Needed: a cover for the open right cheek of a robot's shoulder, over cables that twist as the arm moves. The cheek ends in a flat, oval rim about 124 mm long and 148 high. From the shoulder axis, x forward and z up, its M3 threads lie at 40, 39; 57, −15; 26, −62; −47, −56; −51, 13 and −13, 52. A soft foam seal lies on the rim and works at a thickness of 0.7 mm. A hose bracket passes the cover's foot 24 mm outboard of the rim. Knocks by hand, oil mist and splashes are its only loads. Service staff take it off often; 1,000 are made a year.

With no structural load and 1,000 a year, a PC-ABS moulding suits: it is tough, light and needs no machining. It leaves a two-plate mould straight outward, so the screw recesses and bosses have draft.

The form is a shallow dome on the cheek's own oval, rising 17 mm. With the 0.7 mm seal it stands 17.7 mm out and clears the hose bracket by more than 6 mm. The wall is 2.5 mm at the rim and at the crown and thins to about 2 mm on the slope between them, and the hollow behind it gives the cables room.

Each screw has a boss with a Ø4.4 hole for a brass sleeve. The sleeve stands 0.7 mm out of the rim and bears on the cheek, so it sets the foam's squeeze and takes the screw's force; the plastic can't creep under it. The heads sit in Ø6.4 recesses.

The model, in CadQuery:

```python
"""Right shoulder cap."""

import math
import cadquery as cq

TURRET_ROWS = ((-148, 83, -83, 83, 2, 2, 0), (-130, 82, -82, 81, 2.05, 2, -1), (-114, 80, -81, 78, 2.2, 2, -4), (-100, 86, -80, 75, 2.4, 1.95, -9),
               (-88, 95, -80, 72, 2.4, 2, -11), (-75, 104, -78, 70, 2.6, 2.3, -10), (-60, 114, -76, 70, 2.9, 2.7, -7), (-40, 125, -73, 71, 3.3, 3.2, -3),
               (-20, 130, -70, 72, 3.5, 3.6, 0), (0, 130, -68, 72, 3.5, 3.5, 2))
QUARTER_POINTS = 10
DRAFT = 0.025  # slope of cast and moulded faces along the pull
COVER_WALL = 2.5
GASKET = 0.7
LIMITER_HOLE = 4.4
LIMITER_L = 3
RECESS_D = 6.4  # round the covers' screw heads
RECESS_FLOOR = LIMITER_L - GASKET
CHEEK_OUT = 95
CAP_RISE = 17
CAP_CENTRE = (0, -13)
CAP_SCREWS = ((40, 39), (57, -15), (26, -62), (-47, -56), (-51, 13), (-13, 52))


def quarter(half, reach, n, rise):
    """Points along a quarter of a section, from its widest line to its crown. n: 2 an ellipse, 6 nearly square.
    rise: how far the section lies up a barrel end, 0 to 1."""

    def radius(across):
        return max(1 - (across / half) ** n, 0) ** (1 / n) * (1 - DRAFT * across / reach)

    wide, step = 0, half
    for _ in range(40):
        step /= 2
        wide += step * (radius(wide + step) > rise)
    fine = []
    for k in range(121):
        across = wide * abs(math.cos(k * math.pi / 240)) ** (2 / n) * (k < 120)
        up = reach * math.sqrt(max(radius(across) ** 2 - rise**2, 0)) * (k > 0)
        fine.append(complex(across, up))
    run = [0]
    for a, b in zip(fine, fine[1:]):
        run.append(run[-1] + abs(b - a))
    points = [fine[0]]
    for k in range(1, QUARTER_POINTS):
        s = run[-1] * k / QUARTER_POINTS
        i = sum(r <= s for r in run) - 1
        points.append(fine[i] + (fine[i + 1] - fine[i]) * (s - run[i]) / (run[i + 1] - run[i]))
    return [*points, fine[-1]]


def outline(half, low, high, n_low, n_high, mid, rise=0):
    """Points round a whole section."""
    lower, upper = quarter(half, mid - low, n_low, rise), quarter(half, high - mid, n_high, rise)
    side = [(p.real, mid - p.imag) for p in lower[:0:-1]] + [(p.real, mid + p.imag) for p in upper]
    return side + [(-a, b) for a, b in side[-2:0:-1]]


def even(rows, count):
    """Rows at even steps, on curves that pass through the given ones and never overshoot them."""
    steps = [math.hypot(b[0] - a[0], (b[3] - b[2]) / 2 * (math.cos(b[7]) - math.cos(a[7]))) for a, b in zip(rows, rows[1:])]
    rates = [[(v - u) / h for u, v in zip(a, b)] for a, b, h in zip(rows, rows[1:], steps)]
    slopes = [rates[0], *([2 * p * q / (p + q) if p * q > 0 else 0 for p, q in zip(a, b)] for a, b in zip(rates, rates[1:])), rates[-1]]
    out = []
    for i in range(count):
        s, k = i * sum(steps) / (count - 1), 0
        while k < len(steps) - 1 and s > steps[k]:
            s, k = s - steps[k], k + 1
        t, h = s / steps[k], steps[k]
        out.append([(1 + 2 * t) * (1 - t) ** 2 * a + t * (1 - t) ** 2 * h * p + t * t * (3 - 2 * t) * b + t * t * (t - 1) * h * q
                    for a, b, p, q in zip(rows[k], rows[k + 1], slopes[k], slopes[k + 1])])
    return out


def hoop(points):
    """A closed smooth curve through points of a plane."""
    edge = cq.Edge.makeSpline([cq.Vector(*p) for p in points], periodic=True, parameters=list(range(len(points) + 1)))
    return cq.Wire.assembleEdges([edge])


def turret_skin():
    """A smooth solid along z through the turret's rows. A barrel closes its top round the Y axis of the last row."""
    last = TURRET_ROWS[-1]
    turns = [math.radians(a) for a in (*range(6, 85, 6), 87)]
    laid = [(*r, 0) for r in TURRET_ROWS]
    laid += [(last[0] + (last[3] - last[2]) / 2 * math.sin(t), *last[1:], t) for t in turns]
    return cq.Solid.makeLoft([hoop([(b, -a, r[0]) for a, b in outline(*r[1:7], abs(math.sin(r[7])))]) for r in even(laid, 30)])


def cap_spokes():
    """Spokes from the cap's centre to the outline of the turret's cheek."""
    inboard = cq.Workplane("XY", origin=(-99, 0, -140)).box(198, CHEEK_OUT, 239, centered=False)
    rim = cq.Workplane(obj=turret_skin()).intersect(inboard).faces(">Y").val().outerWire()
    centre = complex(*CAP_CENTRE)
    return [complex(p.x, p.z) - centre for p in (rim.positionAt((k + 2) % 24 / 24) for k in range(24))]


def cap_form(spokes, wall):
    """A shallow dome on the outline of the turret's cheek."""
    centre = complex(*CAP_CENTRE)
    levels = [(-3, 1.012), *(((CAP_RISE - wall) * math.sin(t) ** 0.95, math.cos(t) ** 0.9 * (1 - 0.03 * math.sin(t))) for t in map(math.radians, (2, 13, 24, 36, 47, 57, 66, 74, 81, 88)))]
    hoops = []
    for rise, size in levels:
        points = [centre + s * (1 - wall / abs(s)) * size for s in spokes]
        hoops.append(hoop([(p.real, -(CHEEK_OUT + GASKET + rise), p.imag) for p in points]))
    return cq.Workplane(obj=cq.Solid.makeLoft(hoops))


def cover_room(spokes, rim):
    """The hollow side, less a boss round each screw."""
    room = cap_form(spokes, COVER_WALL)
    r = (RECESS_D + 4.4) / 2
    for x, z in CAP_SCREWS:
        boss = cq.Solid.makeCone(r, r + 34 * DRAFT, 34, cq.Vector(x, -(rim - 6), z), cq.Vector(0, -1, 0))
        room = room.cut(cq.Workplane(obj=boss))
    return cq.Workplane(obj=max(room.solids().vals(), key=lambda s: s.Volume()))


def moulded_cover():
    rim = CHEEK_OUT + GASKET
    spokes = cap_spokes()
    # All that lies outside the plane of the cover's rim
    outboard = cq.Workplane("XZ", origin=(0, -rim, 0)).rect(400, 400).extrude(100)
    shell = cap_form(spokes, 0).intersect(outboard).cut(cover_room(spokes, rim))

    profile = [(0, -2), (LIMITER_HOLE / 2, -2), (LIMITER_HOLE / 2, RECESS_FLOOR), (RECESS_D / 2, RECESS_FLOOR), (RECESS_D / 2 + 30 * DRAFT, 30), (0, 30)]
    pin = cq.Workplane("XY").polyline([(a, -b) for a, b in profile]).close().revolve(360, (0, 0, 0), (0, 1, 0))
    for x, z in CAP_SCREWS:
        shell = shell.cut(pin.translate((x, -rim, z)))
    return shell


result = moulded_cover()
```
